Each of two compartments in a delivery robot, a plastic tub with 15 kg of goods, rests on one of these and slides in from the front. The shelf also sets the width of the tower. With the origin at the robot's middle and z = 0 on the supporting face, side frames stand at x = ±163, with screws at y = −88 and 4 and a pillar's at y = 150. A front moulding screws on at y = −192, x = ±110, and a rear brace at y = 233, x = ±120. All these are M4 screws from outside, 13 mm below the face. Cables rise through 24 mm holes centred at (±165, 186). Weight counts, and the yearly need is 3,000.

Screws arrive from all four sides, so a folded pan is the natural shape: 2 mm DC01 with flanges turned down 21 mm. The top stays smooth for the tub to slide on. Pressed-in nuts in the flanges let every screw be driven from outside, where nobody could hold a loose nut.

Ten openings of 60 × 64 mm save about 0.6 kg. Across the middle, 169 mm of sheet remains. Taking 150 N spread over the 326 mm width, and ignoring the front and rear flanges, the moment is 150 × 326 / 8 = 6,100 N mm on 113 mm³, or 54 MPa. That is low for this steel.

The rear corners are cut back so the cables can pass. No opening comes near them, since the notch already weakens the pan there. Zinc plating covers it.

CAD program (build123d, mm):

```python
"""Shelf."""

from build123d import *

WALL = 3
SIDES = (1, -1)
FASCIA_Y = -195
MOUTH = {"lower": (320, 245), "upper": (600, 315)}
LINER_WALL = 3
LEVEL_SCREW_Z, FASCIA_SCREW_X = (304, 584, 933), (-110, 110)
FRAME_X = 163
SHEET_T = 2
FLANGE = 21
NUT_HOLE = {4: 5.4, 6: 8.7}
FRAME_FRONT = FASCIA_Y + WALL
FRAME_BACK = 233
PILLAR_Y = 150
BRACE_SCREW_X = (-120, 120)
RAIL_Y = {"lower": -148, "upper": -56}
SHAFT_BEHIND = 60
SHELF_SCREW_Y = [y + SHAFT_BEHIND for y in RAIL_Y.values()]
ADD = Mode.ADD
CUT = Mode.SUBTRACT


def level(z):
    """Sketch in (x, y); extrudes upward."""
    return Plane.XY.offset(z)


def across(y):
    """Sketch in (x, z); extrudes toward the front."""
    return Plane.XZ.offset(-y)


def along(x):
    """Sketch in (y, z); extrudes toward +x."""
    return Plane.YZ.offset(x)


def rects(w, h, at=((0, 0),), r=0):
    with BuildSketch() as sketch, Locations(*at):
        RectangleRounded(w, h, r) if r else Rectangle(w, h)
    return sketch.sketch


def discs(d, at=((0, 0),)):
    with BuildSketch() as sketch, Locations(*at):
        Circle(d / 2)
    return sketch.sketch


def outline(*corners):
    """A polygon; a corner's third number is its radius."""
    points = [c[:2] for c in corners]
    turn = sum(a[0] * b[1] - a[1] * b[0] for a, b in zip(points, points[1:] + points[:1]))
    with BuildSketch() as sketch:
        Polygon(*(points if turn > 0 else points[::-1]), align=None)
        for u, v, r in (c for c in corners if len(c) == 3):
            fillet(sketch.vertices().sort_by_distance((u, v, 0))[0], r)
    return sketch.sketch


def both(*half):
    """The points of one half, then those of the mirrored half on the way back."""
    return [*half, *((-p[0], *p[1:]) for p in reversed(half))]


def folded(points, t, r):
    """The section of a sheet whose middle runs through the points, bent at the inside radius r."""
    line = [Vector(*p) for p in points]
    ways = [(b - a).normalized() for a, b in zip(line, line[1:])]
    flanks = {1: [], -1: []}
    for point, before, after in zip(line, ways[:1] + ways, ways + ways[-1:]):
        mitre = Vector(0, 0, 1).cross(before + after) * (t / 2 / (1 + before.dot(after)))
        turn = before.cross(after).Z
        for side, flank in flanks.items():
            corner = point + mitre * side
            flank.append((corner.X, corner.Y) + ((r if turn * side > 0 else r + t,) if abs(turn) > 1e-6 else ()))
    return outline(*flanks[1], *reversed(flanks[-1]))


def pad(plane, sketch, amount, mode=ADD):
    """Extrudes a sketch from a plane."""
    extrude(plane * sketch, amount, dir=plane.z_dir, mode=mode)


def holes(plane, d, at, depth):
    pad(plane, discs(d, at), depth, CUT)


def pan(z, way, side_flanges, front_flanges):
    """A level of the tower whose sheet's middle lies at z, with its flanges turned up (1) or down (-1)."""
    t, edge = SHEET_T, z + way * (FLANGE - SHEET_T / 2)
    x, front, back = FRAME_X - t / 2, FRAME_FRONT + t / 2, FRAME_BACK - t / 2
    pad(level(z - t / 2), outline(*both((x - 1.5 * t, front + 1.5 * t), (x - 1.5 * t, 172), (136, 186, 8), (136, back - 1.5 * t))), t)
    for s in SIDES:
        for y0, y1 in side_flanges:
            pad(across(y1), folded([(s * 140, z), (s * x, z), (s * x, edge)], t, t), y1 - y0)
    for x0, x1 in front_flanges:
        pad(along(x0), folded([(front + 20, z), (front, z), (front, edge)], t, t), x1 - x0)
    pad(along(-136), folded([(back - 20, z), (back, z), (back, edge)], t, t), 272)


def pan_holes(z, side_y):
    for s in SIDES:
        holes(along(s * FRAME_X), NUT_HOLE[4], [(y, z) for y in (*side_y, PILLAR_Y)], -s * SHEET_T)
    holes(across(FRAME_FRONT), NUT_HOLE[4], [(x, z) for x in FASCIA_SCREW_X], -SHEET_T)
    holes(across(FRAME_BACK), NUT_HOLE[4], [(x, z) for x in BRACE_SCREW_X], SHEET_T)


SHELF_TOPS = [floor - LINER_WALL for floor, _ in MOUTH.values()]

with BuildPart() as shelf:
    pan(-SHEET_T / 2, -1, [(-180, 168)], [(-150, 150)])
    pan_holes(LEVEL_SCREW_Z[0] - SHELF_TOPS[0], SHELF_SCREW_Y)
    pad(level(0), rects(60, 64, [(x, y) for x in (-86, 0, 86) for y in (-121, -27, 67)] + [(0, 161)], 12), -SHEET_T, CUT)  # the notched rear corners stay whole

result = shelf.part
```
